An oscillating frame carries the table of an orbital shaker on leaf springs. This member ties two of the leaves to the frame's side member. Datum: its own middle; x along it.
- Leaves bear on its ends, at x ±85. Each leaf end is clamped over 15 × 30 mm by two M5 screws, 16 mm apart in height, which reach 11.2 mm into the end.
- At x −70.5 two M5 × 40 screws pass through it from the front, also 16 mm apart, into a 15 mm spacer, a 0.8 mm leaf and the threaded side member.
- All members stand flush on a surface plate when clamped; the leaves are 30 mm high.
- The table weighs 3.5 kg, its centre 70 mm behind this part. A shaking couple of up to 1.5 N m is added.
- It swings 1.5 mm each way at up to 3,000 rpm, or 2,000 rpm with the block for 24 tubes, so keep it light.
- 2,000 a year.

Aluminium 6061-T6 keeps the swinging mass to about 0.2 kg; steel would nearly triple it. The part is a straight bar, so it is sawn from flat stock. Both ends are milled in one holding, as they set the leaves parallel.

The section of 15 × 30 mm matches the leaves' clamped area and lets everything stand flush. Strength is no issue: the table's weight and the couple together twist the bar with at most 35 N × 70 mm + 1.5 N m = 4 N m, about 2.4 MPa.

Each end has two M5 threads 13 mm deep, drilled to 16 mm. The through holes are 5.5 mm. At x −70.5 they lie at the same heights as the end holes, and the drill breaks into them. The end screws stop about 0.5 mm short of the through holes, so longer ones must not be used there.

CAD program (build123d, mm):

```python
"""Cross bar."""

import math
from build123d import *

LEAF_FREE = 126
LEAF_H = 30
BAR = 15
CLAMP_PITCH = 16
CLAMP_TAP = (13, 16)
CLAMP_AT = (LEAF_FREE + BAR) / 2
CROSS_L = 170
TAP_DRILL = {3: 2.5, 4: 3.3, 5: 4.2}
CLEAR = {3: 3.4, 4: 4.5, 5: 5.5}
CUT = Mode.SUBTRACT


def tan(angle):
    return math.tan(math.radians(angle))


def rod(d, z0, z1, mode=Mode.ADD, draft=0):
    """A round boss or hole, d across at z0, that narrows toward z1."""
    radii = (d / 2, d / 2 - abs(z1 - z0) * tan(draft))
    with Locations((0, 0, (z0 + z1) / 2)):
        if draft:
            Cone(*radii[::1 if z1 > z0 else -1], abs(z1 - z0), mode=mode)
        else:
            Cylinder(d / 2, abs(z1 - z0), mode=mode)


def tapped(d, thread, depth):
    rod(d, -thread, 0, CUT)
    rod(TAP_DRILL[d], -depth, 0, CUT)


def frame_bar(length):
    with BuildPart() as p:
        Box(length, BAR, LEAF_H)
        with Locations(Rot(0, 90, 0), Rot(0, -90, 0)), Locations((0, 0, length / 2)), GridLocations(CLAMP_PITCH, 0, 2, 1):
            tapped(5, *CLAMP_TAP)
    return p.part


with BuildPart() as p:
    add(frame_bar(CROSS_L))
    with Locations(Plane.XZ), Locations((-CLAMP_AT, 0)), GridLocations(0, CLAMP_PITCH, 1, 2):
        Hole(CLEAR[5] / 2)

result = p.part
```
